One plate is to do two jobs in the bed of a plasma table. There are 14 per table, so 420 a year. Positions are from the plate's middle.

Twelve are welded upright to the ends of bed members, tube 40 wide and 60 high, whose middle is 14 mm above the plate's. Each is bolted to a wall rib by four M6 bolts that arrive from outside, 10.5 mm either side and 71 mm above and below. Nobody can hold a nut behind them. On the rib the pan head of a 4.8 mm tapping screw, 9.1 to 9.5 mm across, stands out 85 mm below the middle. It may carry the member during assembly. A 4.8 mm tapping screw, 44 mm below, must hold the member while the bolts are slack. The load is up to 1.1 kN.

Two lie on their side, centred on the end of a similar tube. A steel strip is bolted to each by four M6 bolts in the same pattern, and a flat rail rests on the tube's top, so nothing may stand above it.

With no room for nuts, the plate itself must hold the threads. It is 8 mm S235, which gives M6 a full 8 mm of thread. It is laser cut, then drilled and tapped in a jig before welding.

The width is 60 mm. Upright, that leaves 10 mm each side of the 40 mm tube for a weld. On its side, it equals the tube's height and stays flush under the rail. A wider plate would lift the rail.

The length is 170 mm, which puts 14 mm of metal beyond the bolts at ±71 mm. It also puts the lower edge level with the middle of the screw head on the rib. A half-round notch of 4.9 mm radius sits on that head, so that the member finds its height and place before any bolt is in. A notch cut close to the smallest head, 9.1 mm, would be too tight: ISO 7049 allows up to 9.5 mm, which doesn't enter a notch 9.2 mm wide. The plate would then ride up to 1.2 mm high, while the M6 bolts have only 0.5 mm of play in the rib's 7 mm holes. At 4.9 mm radius the notch takes every such head and sits at most 0.35 mm low, on the smallest, which is within the bolts' play.

A plain 5.5 mm hole, 44 mm below the middle, takes the holding screw. The corners are rounded to 5 mm.

The part in build123d (millimetres):

```python
"""Cross plate."""

from collections import namedtuple
from functools import cache
from build123d import *

PZ = (0, 0, 1)
BOTH = (-1, 1)
UNDER = (Align.CENTER, Align.CENTER, Align.MAX)
Holes = namedtuple("Holes", "at way d depth kind blind recess sink pitch", defaults=("drill", False, None, None, None))
PITCH = {3: 0.5, 4: 0.7, 5: 0.8, 6: 1, 8: 1.25, 10: 1.5, 12: 1.75}
MODULE_Z, PROFILE_H = 374, 64
BRACKET_BOLT = 39
BOLT_PAIR = 10.5
GUIDE_BOLT_Z = [MODULE_Z - BRACKET_BOLT, MODULE_Z + PROFILE_H + BRACKET_BOLT]
SEAT_SCREW_Z = 321
CROSS_SCREW_Z = 362
CROSS_PLATE = (60, 170, 8)
CROSS_PLATE_Z = sum(GUIDE_BOLT_Z) / 2
CROSS_PLATE_HOLES = Holes([(s * BOLT_PAIR, z - CROSS_PLATE_Z, CROSS_PLATE[2]) for z in GUIDE_BOLT_Z for s in BOTH], PZ, 6, CROSS_PLATE[2], "tap")
CROSS_PLATE_SCREW = Holes([(0, CROSS_SCREW_Z - CROSS_PLATE_Z, CROSS_PLATE[2])], PZ, 5.5, CROSS_PLATE[2])  # holds the member while the four M6 bolts are slack


def facing(point, way):
    return Plane(point, z_dir=way).location


def drill(*sets):
    for holes in sets:
        with Locations(*[facing(p, holes.way) for p in holes.at]):
            Cylinder(holes.d / 2, holes.depth, align=UNDER, mode=Mode.SUBTRACT)
            if holes.blind and holes.kind == "tap":
                Cylinder((holes.d - PITCH[holes.d]) / 2, holes.depth + 2 * PITCH[holes.d], align=UNDER, mode=Mode.SUBTRACT)
            if holes.blind and holes.kind == "ream":
                Cylinder(round(holes.d - 0.2, 1) / 2, holes.depth + 1, align=UNDER, mode=Mode.SUBTRACT)
            if holes.recess:
                Cylinder(holes.recess[0] / 2, holes.recess[1], align=UNDER, mode=Mode.SUBTRACT)
            if holes.sink:
                Cone(1, holes.sink / 2, holes.sink / 2 - 1, align=UNDER, mode=Mode.SUBTRACT)


@cache
def make_cross_plate():
    with BuildPart() as plate:
        with BuildSketch():
            RectangleRounded(*CROSS_PLATE[:2], 5)
            with Locations((0, SEAT_SCREW_Z - CROSS_PLATE_Z)):  # this notch sits on the head of a screw in the rib, which is up to 9.5 across
                Circle(4.9, mode=Mode.SUBTRACT)
        extrude(amount=CROSS_PLATE[2])
        drill(CROSS_PLATE_HOLES, CROSS_PLATE_SCREW)
    return plate.part


result = make_cross_plate()
```
